- Joins the turning shaft of a glass gripper to the two rails that hold its suction cups, and locks them upright or crosswise.
- Datum: the shaft's axis.
- Shaft end: a 42 mm shoulder with a 35.7 mm spigot, 12 mm long, welded in.
- Rails: 25 mm square tubes, parallel, centred 127.5 mm either side of the axis, welded to the front.
- Lock: a spring pin, 7.9 mm across, at 68 mm radius, from behind. It enters 6.5 mm and must hold at each quarter turn. After welding its radius may be 1 mm out.
- Two 6 mm vacuum hoses pass to the front, 33 mm either side of the axis, toward the rails.
- Load: a 25 kg pane, its middle up to 55 mm off the axis and about 75 mm ahead.
- 150 a year.

The shape is a disc for the lock with an arm to each rail. The disc is 164 mm across, so 8.5 mm of steel remains outside the lock's slots. The arms are 56 mm wide and end 132.5 mm out, which laps each rail by 17.5 mm for its weld.

A round hole would need the pin at exactly 68 mm. Four radial slots, 11 mm long and 8.2 mm wide, accept the welding error yet leave the frame only about 0.1 degree of play either way. A pane 55 mm off centre turns with 13.5 Nm, which puts 200 N on the pin.

Plate of 8 mm takes the pin's whole 6.5 mm and keeps the arms stiff. With the pane 75 mm ahead and both rails sharing it, stress in them stays under 20 MPa, so S235 will do.

The centre hole is 36 mm for the spigot, and two 20 mm holes, centred 35 mm out, pass the hoses with at least 5 mm to spare. The laser cuts everything, with no machining after it.

CAD program (OpenSCAD, mm):

```openscad
// Carrier.

$fn = 192;

SLIP = 0.3;  // play of a piece that is welded into a cut hole
SHAFT_D = 42;
SHAFT_SPIGOT = 35.7;
ELBOW_RISE = 12;
RAIL_GAP = 255;
CARRIER_T = 8;
CARRIER_W = 56;
CARRIER_DISC_D = 164;
INDEX_R = 68;
INDEX_D = 8;
INDEX_SLOT = [11, INDEX_D + 0.2];
FILLET_R = 8;
eps = 0.01;

module circle_of(count, radius, start = 0) {
    for (k = [0 : count - 1])
        rotate(start + 360 * k / count)
            translate([radius, 0])
                children();
}

module slot(size) {
    hull()
        for (side = [-1, 1])
            translate([side * (size[0] - size[1]) / 2, 0])
                circle(d = size[1]);
}

module outline() {
    difference() {
        // inner corners between the arms and the disc
        offset(r = -FILLET_R) offset(delta = FILLET_R)
            union() {
                // outer corners of the arms
                offset(r = FILLET_R) offset(delta = -FILLET_R)
                    square([CARRIER_W, RAIL_GAP + 10], center = true);
                circle(d = CARRIER_DISC_D);
            }
        circle_of(4, INDEX_R)  // upright and crosswise
            slot(INDEX_SLOT);
    }
}

module pierce(d) {
    translate([0, 0, -eps])
        cylinder(d = d, h = CARRIER_T + 2 * eps);
}

difference() {
    linear_extrude(height = CARRIER_T)
        outline();
    pierce(SHAFT_SPIGOT + SLIP);
    circle_of(2, SHAFT_D / 2 + ELBOW_RISE + 2, 90)  // the vacuum hoses' way
        pierce(20);
}
```
